Thin plastic skins on a small aeroplane's wing buckle unless something ties the upper one to the lower one between the spars. This part does so along one line of the centre wing, on each side of the aircraft. x is measured from the centre line, z from the wing's underside, in mm.

- Runs between the faces of two ribs at x = 69 and x = 317.
- Inside faces of the skins on this line: z = 0.8 and about z = 30.7; the upper one rises 0.18 per mm toward the front.
- Must keep the skin strips beside it no more than 28 wide; the next members, centre to centre, are a 4 mm strip 31 ahead and a 3 mm spar 31.5 behind.
- A servo on its hatch frame fills x = 142 to 214 up to z = 13, with a 3 mm lead over it, and is taken out from below.
- Suction on the skin: 1.1 kPa.
- 120 a year.

The part only has to keep two skins a fixed distance apart, so it should weigh almost nothing. Rigid PET foam of 150 kg/m³, cut on the laser from 4 mm sheet, does that. With 4 mm of width it leaves 27 mm of free skin to the strip ahead and 28 mm to the spar behind, which is just the limit.

It is a plain strip, 248 mm long and about 29 mm high, with a tenth of a millimetre for glue at each rib and at the lower skin. The upper skin slopes and the strip's top is cut square, so the gap there grows from 0.1 mm at the back to 0.8 mm at the front; filled epoxy closes it.

Over the servo I cut a notch 74 mm wide, up to z = 18. That clears the hatch frame by 1 mm at each end and leaves almost 5 mm above the servo for its lead. About 12 mm of foam bridges the notch. Suction on a 31 mm strip is 0.034 N/mm, so the bridge bends with 0.034 × 74² / 8 = 23 N mm. On a section modulus of 96 mm³ that is 0.24 MPa, a small part of what this foam takes.

The part in FreeCAD (millimetres):

```python
"""Centre aft stringer, drawn lying flat: x is the brief's x, y is the brief's z, and the thickness lies along z."""

import FreeCAD as App
import Part
from FreeCAD import Vector

BOND = 0.1  # epoxy line
PLY_6 = 6
ALU_MID = 3.04
SKIN = 0.8
ROOT_LE, ROOT_TE = 195, -110
NOSE_RISE, CAMBER = 0.04, 0.275  # of the chord
EDGE = 2 * SKIN + BOND  # trailing edge
STRINGER_T = 4
STRINGER_Y = (10, 41, 72)
SERVO_ROOM = (18, 14.5)  # under a wing and a tail stringer
INNER_RIB_X = 66
FLAP_X = (100, 288)
HATCH_AT = (-17.5, 53)
HATCH = (64, 54)
BOOM_X = 335
STUB_D = 23.812
INSIDE = SKIN + BOND
BOOM_RIB_X = BOOM_X - STUB_D / 2 - BOND - PLY_6 / 2
FLAP_MID = sum(FLAP_X) / 2


def solve(f, value, low, high):
    """Where the steadily rising or falling f reaches value."""
    rising = f(high) > f(low)
    for _ in range(40):
        mid = (low + high) / 2
        low, high = (mid, high) if (f(mid) < value) == rising else (low, mid)
    return low


def inward(curve, s, depth):
    """The point that lies depth to the left of the curve."""
    way = curve(s + 1e-4) - curve(s - 1e-4)
    way.normalize()
    return curve(s) + Vector(-way.y, way.x, 0) * depth


def station(curve, y, depth):
    return solve(lambda s: inward(curve, s, depth).x, y, 0, 1.05)


def level(curve, y, depth):
    return inward(curve, station(curve, y, depth), depth).y


def wing_top(s):
    chord = ROOT_LE - ROOT_TE
    return Vector(ROOT_LE - chord * s * s, chord * (1 - s * s) * (NOSE_RISE + CAMBER * s) + EDGE * s * s, 0)


def headroom(y, width):
    """Bottom and top of a square-edged member between the skins."""
    sides = (y - width / 2, y + width / 2)
    return INSIDE, min(level(wing_top, side, INSIDE) for side in sides)


def over_servo(x, floor, room):
    """A stringer bridges the hatch of the servo whose arm is at x."""
    half = HATCH[0] / 2 + 5
    window = Part.makeBox(2 * half, room + 10, 2 * STRINGER_T,
                          Vector(x + HATCH_AT[0] - half, floor - 10, -STRINGER_T))
    upright = [e for e in window.Edges if e.BoundBox.ZLength > STRINGER_T]
    return window.makeFillet(3, upright)


def make_centre_stringer(y):
    x0, x1 = INNER_RIB_X + PLY_6 / 2 + BOND, BOOM_RIB_X - PLY_6 / 2 - BOND
    low, high = headroom(y, STRINGER_T)
    stringer = Part.makeBox(x1 - x0, high - low, STRINGER_T, Vector(x0, low, -STRINGER_T / 2))
    return stringer.cut(over_servo(FLAP_MID + ALU_MID / 2, 0, SERVO_ROOM[0]))


result = make_centre_stringer(STRINGER_Y[0])
Part.show(result)
```
